Squeeze four slit fingers of a hub onto a servo motor's plain 14 mm shaft, so that it carries 3.8 N·m without slipping at up to 5,000 rpm. The fingers are 15.97 mm outside, with a 16.1 mm bead at their mouth, and a 20 mm flange begins 9 mm from that mouth. The space around is at least 34 mm across. A fitter tightens the clamp with one hex key through a 6 mm hole in the housing, 7.5 mm off the axis and 4.2 mm from the fingers' mouth. It is loosened whenever the motor comes off. Annual quantity: 20,000.

With one small hole for access, a single tangential screw has to do the work. An M4 at 4.3 N·m pulls about 5.4 kN, which with friction of 0.1 grips some 24 N·m before losses, against the 3.8 needed.

The collar is 30 mm across, 9 mm wide and bored to 16 mm. The screw lies 11 mm off the axis, which leaves 0.85 mm of metal between its clearance hole and the bore. It threads straight into the far side of a 1.6 mm slit. Threads and thin walls call for a strong steel, so I turn it from 42CrMo4 tube at 30 HRC and blacken it against rust.

A 1 mm chamfer at one end of the bore makes room for the fingers' bead, so that end must face the motor. Slit and screw hole leave one side light, and at 5,000 rpm that would shake. A flat, 1.8 mm deep and nearly opposite the slit, brings the collar back into balance with its M4 × 12 screw in place; the bare collar is still light on the slit's side.

The part in build123d (millimetres):

```python
"""Clamp collar."""

from build123d import *

LEAD_IN = 0.3
SLEEVE_D = 16
COLLAR_D, COLLAR_WIDTH, COLLAR_MOUTH = 30, 9, 1  # the wide chamfer takes the bead, so the collar seats one way up only
COLLAR_SLIT = 1.6  # closes by 0.7 at most on the motor shaft, with every fit at its loosest
BALANCE_FLAT, BALANCE_ANGLE = 1.8, 10  # a flat on the collar offsets slit and screw hole, with the screw in
CLAMP_SCREW = 4
CLAMP_HOLE = 4.3
CLAMP_COUNTERBORE = 7.4
CLAMP_OFFSET, CLAMP_SEAT = 11, 5
COLLAR_OUTSIDE = [(COLLAR_D, 0, LEAD_IN), (COLLAR_D, COLLAR_WIDTH, LEAD_IN)]
COLLAR_INSIDE = [(SLEEVE_D, 0, COLLAR_MOUTH), (SLEEVE_D, COLLAR_WIDTH, LEAD_IN)]
ON_BASE = (Align.CENTER, Align.CENTER, Align.MIN)


def chamfered(corners):
    """The (radius, height) points of a turned outline, with its chamfers cut."""
    at = [Vector(corner[0] / 2, corner[1]) for corner in corners]
    points = []
    for k, corner in enumerate(corners):
        beside = (at[k - 1], at[(k + 1) % len(at)])
        points += [at[k] + (other - at[k]).normalized() * corner[2] for other in beside] if len(corner) > 2 else [at[k]]
    return [(point.X, point.Y) for point in points]


def half_section(outside, inside=None):
    """The sketch that is revolved about Z: what lies between two turned outlines, or between one and the axis."""
    inside = inside or [(0, outside[0][1]), (0, outside[-1][1])]
    with BuildSketch(Plane.XZ) as section:
        with BuildLine():
            Polyline(chamfered(outside + inside[::-1]), close=True)
        make_face()
    return section.sketch


with BuildPart() as collar:
    revolve(half_section(COLLAR_OUTSIDE, COLLAR_INSIDE), Axis.Z)
    # The tangential screw: thread behind the slit, clearance and counterbore before it
    for diameter, start, way in ((CLAMP_SCREW, 0, -1), (CLAMP_HOLE, 0, 1), (CLAMP_COUNTERBORE, CLAMP_SEAT, 1)):
        with BuildSketch(Plane.XZ.offset(start)):
            with Locations((-CLAMP_OFFSET, COLLAR_WIDTH / 2)):
                Circle(diameter / 2)
        extrude(amount=way * COLLAR_D, mode=Mode.SUBTRACT)
    Box(COLLAR_D, COLLAR_SLIT, COLLAR_WIDTH, align=(Align.MAX, Align.CENTER, Align.MIN), mode=Mode.SUBTRACT)
    with PolarLocations(COLLAR_D / 2, 1, BALANCE_ANGLE):
        Box(2 * BALANCE_FLAT, COLLAR_D, COLLAR_WIDTH, align=ON_BASE, mode=Mode.SUBTRACT)

result = collar.part
```
